- The top plate of a robot's bag gripper; everything else hangs from it or stands on it.
- Datum: the tool axis; x, y in mm.
- Above: a round adapter, with M10 threads at ±40, ±40 and two 10 mm dowels at x ±57. Its own six M10 screws to the robot, heads 16, lie on a 160 circle from 30° and are driven from below.
- Below, by M8: end plates at x ±200, y −80, 0, 80; cylinder lugs at (120, 64 ± 22) and (−120, −64 ± 22); a lifting cylinder at ±15, ±22.
- On top: valves at x −258, M5 at y ±55, ports facing down at x −262 to −228, y ±41; a hose holder, M8, at (−150, 70).
- Side covers start at y ±116.
- Each lug is pushed sideways with 1,870 N, 130 below the plate.
- 400 a year.

The neighbours sit flat against it from above and below, so a flat plate joins them without brackets. It measures 520 × 216 and reaches further back than forward, to carry the valves.

The lugs set the thickness. Each brings 1,870 N × 0.13 m = 243 N m into the plate. Taken over 150 mm of 15 mm plate, less the 18 and 9 mm holes that cross it beside the lug, that is 53 N/mm², a little over half of the 97 that 6061-T6 bears with the load reversing. At 8 mm it would be 185, too much for a part that cycles with every bag.

I laser-cut the outline and a window under the valves' ports, then drill, so that the holes are true. Six 18 mm holes let a driver reach the adapter's screws, and the gripper comes off whole. The two dowel holes are reamed together with the adapter. The cut edges get a 0.5 chamfer, because fitters handle them, and the plate is powder-coated. The coat stays off wherever a neighbour or a screw head sits, because it creeps and the screws would go slack, and out of the threads and dowel holes.

The model, in CadQuery:

```python
"""Frame plate."""

import math
import cadquery as cq


def polar(radius, degrees):
    return radius * math.cos(math.radians(degrees)), radius * math.sin(math.radians(degrees))


def grid(xs, ys):
    return [(x, y) for x in xs for y in ys]


def both(size):
    return -size, size


CLEARANCE = {3: 3.4, 4: 4.5, 5: 5.5, 6: 6.6, 8: 9, 10: 11, 12: 13.5, 14: 15.5, 16: 17.5, 20: 22, 24: 26}
EDGE_BREAK = 0.5  # chamfer on the plate's cut edges
TOOL_BOLTS = [polar(160 / 2, 30 + 360 * k / 6) for k in range(6)]
FRAME_TOP, FRAME_PLATE, FRAME_X, FRAME_HALF = -70, 15, (-308, 212), 108
FRAME_UNDER = FRAME_TOP - FRAME_PLATE
FRAME_SCREWS, FRAME_PINS = grid(both(40), both(40)), grid(both(57), [0])
END_X, PLATE = 190, 20  # the inner face of an end plate; the thickness of end plates, cranks and lugs
SHAFT_Y = 165
END_SCREW_Y = (-80, 0, 80)
CRANK_X = 120
FORK_CRANK = 90
FORK_SWING = 40
CRANK_PIN = polar(FORK_CRANK, 90 + FORK_SWING / 2)
CYLINDER_LENGTH = 260
LUG_Y = CRANK_PIN[0] - SHAFT_Y + CYLINDER_LENGTH
LUG_SCREWS = [(side * CRANK_X, side * LUG_Y + y) for side in (1, -1) for y in both(22)]
PAD_CYLINDER_SCREWS = grid(both(15), both(22))
VALVE_X, VALVE_SCREWS = -258, grid([0], both(55))
TUBE_WINDOW, FRAME_HOLDER = ((-262, -228), both(41)), (-150, 70)  # the valves' ports face down through the plate


def block(xs, ys, zs, radius):
    """A block between two x, two y and two z, its upright edges rounded."""
    return (
        cq.Workplane("XY", origin=(sum(xs) / 2, sum(ys) / 2, zs[0]))
        .rect(xs[1] - xs[0], ys[1] - ys[0])
        .extrude(zs[1] - zs[0])
        .edges("|Z")
        .fillet(radius)
    )


def frame_blank():
    plate = block(FRAME_X, both(FRAME_HALF), (FRAME_UNDER, FRAME_TOP), 8)
    return plate.cut(block(*TUBE_WINDOW, (FRAME_UNDER, FRAME_TOP), 8))


part = frame_blank().faces("|Z").edges().chamfer(EDGE_BREAK)

# clearance holes
part = (
    part.faces(">Z").workplane(origin=(0, 0, FRAME_TOP))
    .pushPoints(FRAME_SCREWS)
    .hole(CLEARANCE[10])
    .faces(">Z").workplane(origin=(0, 0, FRAME_TOP))
    .pushPoints(grid(both(END_X + PLATE / 2), END_SCREW_Y) + LUG_SCREWS + PAD_CYLINDER_SCREWS)
    .hole(CLEARANCE[8])
)

# tapped holes
part = (
    part.faces(">Z").workplane(origin=(VALVE_X, 0, FRAME_TOP))
    .pushPoints(VALVE_SCREWS)
    .hole(5)
    .faces(">Z").workplane(origin=(0, 0, FRAME_TOP))
    .pushPoints([FRAME_HOLDER])
    .hole(8)
)

# reamed pin holes, countersunk 1 mm wider
part = (
    part.faces(">Z").workplane(origin=(0, 0, FRAME_TOP))
    .pushPoints(FRAME_PINS)
    .cskHole(10, 10 + 1, 90)
)

# a driver reaches the adapter's screws through these, so the gripper comes off whole
part = (
    part.faces(">Z").workplane(origin=(0, 0, FRAME_TOP))
    .pushPoints(TOOL_BOLTS)
    .hole(18)
)

result = part
```
